A small vacuum pot needs a floor on which a full mixing bucket can stand level.
- It closes a mild steel tube, 276.2 mm inside with a 1.9 mm wall. The tube drops over it from above and runs on 2 mm below its underside.
- The joint to the tube is vacuum tight all round and is made by hand by one welder.
- The atmosphere presses on it from below with 0.101 MPa, 12,500 times over its life, and it must take no lasting set.
- The shop makes 600 a year and has no money for press tools.

A dished floor would carry the pressure in thinner steel, but it needs forming tools and a bucket would rock on it. So this is a flat disc, laser cut from mild steel sheet.

Thickness comes from bending. With its edge held, the disc sees 0.75 × 0.101 × 138² / t². The tube's own 1.9 mm sheet would reach 400 MPa, well past the 235 MPa yield. Stock of 3.04 mm brings it to 156 MPa. The tube's thin wall won't hold the edge quite rigid, so the wall beside the weld is the place to watch when the first pot is pumped down.

The diameter is 275.9 mm. That leaves a gap of 0.15 mm all round: enough for the tube to drop over, and small enough for a fillet weld to bridge. There are no holes or bends.

The model, in FreeCAD:

```python
"""Bottom."""

import FreeCAD as App
import Part
from FreeCAD import Vector

POT_D = 280
WALL = 1.9
BOTTOM_D = POT_D - 2 * WALL - 0.3  # the seamed shell drops over it, and the welds bridge the gap
BOTTOM_T = 3.04  # flat stock sheet: at full vacuum it bears 126 MPa, and the wall 216 at the weld's toe

bottom = Part.makeCylinder(BOTTOM_D / 2, BOTTOM_T)

result = bottom
Part.show(result)
```
